This pin turns the rotary blade of a strap cutter when a hook on the tool's lever rises against it. Datum: the blade's axis, with distances measured outward along the pin.

- Blade: 10.95 mm round, with a blind 5.1 mm hole that ends 3 mm beyond the axis in a drill point.
- An M5 set screw along the blade's axis locks the pin.
- The pin leaves through a window 5.3 mm wide in the surrounding sleeve.
- The hook's nose is 3.4 mm thick with a 4 mm radius. It pushes from below, 10 mm or more from the axis.
- With the blade shut, the hook's rim, about 12 mm from the axis, must trap the pin. The notch behind the rim ends at about 15 mm.
- Torque on the blade: 4 N m.
- 6,000 a year.

Between rim and notch the tip has to end between 12 and 15 mm, so it reaches 13.8 mm.

At 10 mm out, 4 N m is 400 N square to the pin. A round pin against the round nose would touch at a point. I therefore mill a flat flank on the underside, at 30 degrees to the axis, and the nose bears on it across its full 3.4 mm. Square to this slope, the push has an arm of only 7.8 mm about the blade's axis, which makes it about 510 N. The line contact still reaches about 1.2 GPa, so the pin is 42CrMo4 hardened to 54 HRC. Where it leaves the blade, bending is only about 130 MPa in the 5 mm section, and about 200 MPa if the nose pushes at the tip.

The inner end is coned to sit in the drill point, which fixes the reach. A second flat, 0.5 mm deep beside that end, gives the set screw a square seat and also sets the flank's angle. The tip is chamfered by 1.5 mm. The pin is turned, milled, hardened and blackened.

The model, in CadQuery:

```python
"""Blade pin. Its flank bears on the whole width of the hook's nose; z = 0 lies on the blade's axis."""

import math
import cadquery as cq


def tan(angle):
    return math.tan(math.radians(angle))


BLADE_PIN_D = 5
BLADE_PIN_REACH = 13.8
BLADE_PIN_TAIL = 3
BLADE_HOLE = 5.1
DRILL_POINT = 31
FLANK, FLANK_END, PIN_SEAT, PIN_CHAMFER, PIN_CONE = 30, 0.5, 2, 1.5, 0.6  # the pin's flats for the hook and the set screw, and its two ends


def turned(profile):
    """A solid of revolution about z from corners (radius, z)."""
    return cq.Workplane("XZ").polyline(profile).close().revolve(360, (0, 0, 0), (0, 1, 0))


r, tip, tail = BLADE_PIN_D / 2, BLADE_PIN_REACH, -BLADE_PIN_TAIL
seat = tail - PIN_CONE * tan(DRILL_POINT)
pin = turned([(0, seat), (BLADE_HOLE / 2 - PIN_CONE, seat), (r, tail), (r, tip - PIN_CHAMFER), (r - PIN_CHAMFER, tip), (0, tip)])

flank = (
    cq.Workplane("YZ")
    .polyline([(FLANK_END, tip), (-r - 1, tip), (-r - 1, tip - (r + 1 + FLANK_END) / tan(FLANK))])
    .close()
    .extrude(r, both=True)
)
flat = (
    cq.Workplane("XY")
    .box(r, 2 * r, tip, centered=(False, True, False))
    .translate((PIN_SEAT, 0, BLADE_PIN_TAIL - tip))
)

result = pin.cut(flank).cut(flat)
```
